Inside a robot's spring balancer, a rod pulls two nested springs together. You are designing the moving seat at the rod's end.

The rod is a steel tube of 75 mm outside diameter. Datum is the face on which the outer spring rests; the rod runs through and ends 24 mm behind it. The outer spring has 195 mm outside diameter and 20 mm wire, and pushes with up to 11.7 kN. The inner one, 143 mm outside with 14 mm wire, pushes with 5.7 kN and rests 14 mm in front of the datum. A sleeve on the rod already centres the inner spring; the outer one has nothing to centre it.

All this slides 260 mm in a tube of 209 mm bore. The rod is guided elsewhere, so the seat must not touch the tube. One per robot, 600 robots a year.

This is a round flange under a push that never reverses. It is turned from a sawn slice of S355 and welded to the rod, so its 75.05 mm bore slips over the tube with just enough play to assemble.

The flange is 204 mm across, which supports the whole width of the outer spring and leaves 2.5 mm to the tube all round. A 153 mm step, 14 mm high, stands in front of it. Its rim centres the outer spring, whose inside is 155 mm, and its face is the inner spring's seat.

The flange is 24 mm thick and ends level with the rod. With the step, 38 mm of steel meets the rod. There both springs bend it by 11,700 x 50 + 5,700 x 27 = 739,000 N·mm, which over π x 75 x 38²/6 gives 13 MPa. Edges are broken by 1.5 mm.

The part in build123d (millimetres):

```python
"""Piston."""

from collections import namedtuple
from math import acos, sin, tan
from build123d import *

Ring = namedtuple("Ring", "bore d width")
LEAD_IN = 0.8
SLIP = 0.05
PISTON_ROD = Ring(56, 75, 675)
PISTON = Ring(0, 204, 24)
SPRING_STEP = 14
SPRING_PILOT = 153


def outline(corners):
    """A face through corners (x, y, radius)."""
    spots, runs = [Vector(c[0], c[1]) for c in corners], []
    for k, corner in enumerate(corners):
        here, r = spots[k], corner[2] if len(corner) > 2 else 0
        a, b = (spots[k - 1] - here).normalized(), (spots[(k + 1) % len(spots)] - here).normalized()
        half = acos(max(-1, min(1, a.dot(b)))) / 2
        runs.append([here + a * (r / tan(half)), here + (a + b).normalized() * (r / sin(half) - r), here + b * (r / tan(half))] if r else [here])
    edges = []
    for run, following in zip(runs, runs[1:] + runs[:1]):
        edges += [Edge.make_three_point_arc(*run)] if len(run) > 1 else []
        edges += [Edge.make_line(run[-1], following[0])] if (run[-1] - following[0]).length > 1e-6 else []
    face = Face(Wire(edges))
    return face if face.normal_at().Z > 0 else outline(corners[::-1])


def stepped(start, outside, inside=(), edge=LEAD_IN):
    """Half the section of a turned piece: from z = start, steps (diameter, up to z) or cones (diameter, diameter, up to z); sharp edges are broken."""
    def side(steps):
        zs = [start, *[s[-1] for s in steps]]
        return [Vector(d / 2, z) for s, z0 in zip(steps, zs) for d, z in ((s[0], z0), (s[-2], s[-1]))]
    spots, corners = side(outside) + side(inside or [(0, outside[-1][-1])])[::-1], []
    for k, p in enumerate(spots):
        a, b = spots[k - 1] - p, spots[(k + 1) % len(spots)] - p
        broken = edge and p.X > 0 and a.cross(b).Z < 0 and min(a.length, b.length) > 2 * edge
        corners += [p + a.normalized() * edge, p + b.normalized() * edge] if broken else [p]
    return Plane.XZ * outline([(p.X, p.Y) for p in corners])


with BuildPart() as piston:
    revolve(stepped(-SPRING_STEP, [(SPRING_PILOT, 0), (PISTON.d, PISTON.width)], [(PISTON_ROD.d + SLIP, PISTON.width)], 1.5), Axis.Z)

result = piston.part
```
